If a main axis of a welding robot runs past its range, a steel stop must be caught softly: the worst overrun brings 600 J onto the part's face. Each of the four places in a robot is a flat steel face at least 36 mm wide, over edges rounded by 2 mm at most, with two M4 threads, 14 mm apart and 8.5 mm deep, and at the end of normal travel the opposing stop is still at least 27 mm from that face. At two places that stop is a steel dog with a flat face as wide as the part; at the other two it is a 32 mm steel post in a round polyurethane sleeve, 50 mm across, which lies along the whole part. The part works among spatter and dust, may be replaced after an overrun, and is needed 1,200 times a year.

600 J has to go into less than 27 mm, so the part must crush a long way at a high force. Polyurethane does that; I take a mean pressure of 30 MPa, to be tested. Its force climbs as it is crushed, so the peak may be a few times the mean; the test must measure it too, and the steel stops and their screws must bear it.

The block covers the full 36 mm width and is 36 mm high. Less its two screw holes, about 1,190 mm² carry load, which gives a mean of 36 kN and a travel of 600 / 36 = 17 mm. The block is 24 mm thick and stays at least 3 mm clear of the opposing stop in normal work.

Steel must not meet the screws. Their heads sit at the bottom of 8 mm counterbores, on a 3 mm floor. A low button head of 2.2 mm leaves 18.8 mm free above it, enough for the 17 mm. A 20 mm block would leave only 14.8 mm and bottom out.

The round sleeve bears on the full width only once it is 8 mm in. That costs about 90 J, or 2.6 mm more travel: 19.4 mm in all, 0.6 mm more than the block has free. But the sleeve's wall is 9 mm of polyurethane and gives too, so there are 18.8 + 9 = 27.8 mm between the steel post and the screw heads, which is enough. This pair is to be tested as well.

The block is milled from plate in two set-ups, which needs no mould. The same piece serves all four places.

CAD program (CadQuery, mm):

```python
"""Stop block for the robot's main axes."""

import cadquery as cq

CLEAR = {3: 3.4, 4: 4.5, 5: 5.5, 6: 6.6, 8: 9, 10: 11, 12: 13.5, 16: 18}

STOP_BLOCK_W, STOP_BLOCK_H, STOP_BLOCK_FLOOR, STOP_BLOCK_SCREWS = 36, 24, 3, (-7, 7)


def make_stop_block():
    """The buffer for all four places. Its back lies on the steel face at z = 0, and the counterbores open at the top."""
    return (
        cq.Workplane("XY")
        .box(STOP_BLOCK_W, STOP_BLOCK_W, STOP_BLOCK_H, centered=(True, True, False))
        .edges("|Z")
        .fillet(3)
        .faces(">Z")
        .workplane(origin=(0, 0, STOP_BLOCK_H))
        .pushPoints([(x, 0) for x in STOP_BLOCK_SCREWS])
        .cboreHole(CLEAR[4], 8, STOP_BLOCK_H - STOP_BLOCK_FLOOR)
    )


result = make_stop_block()
```
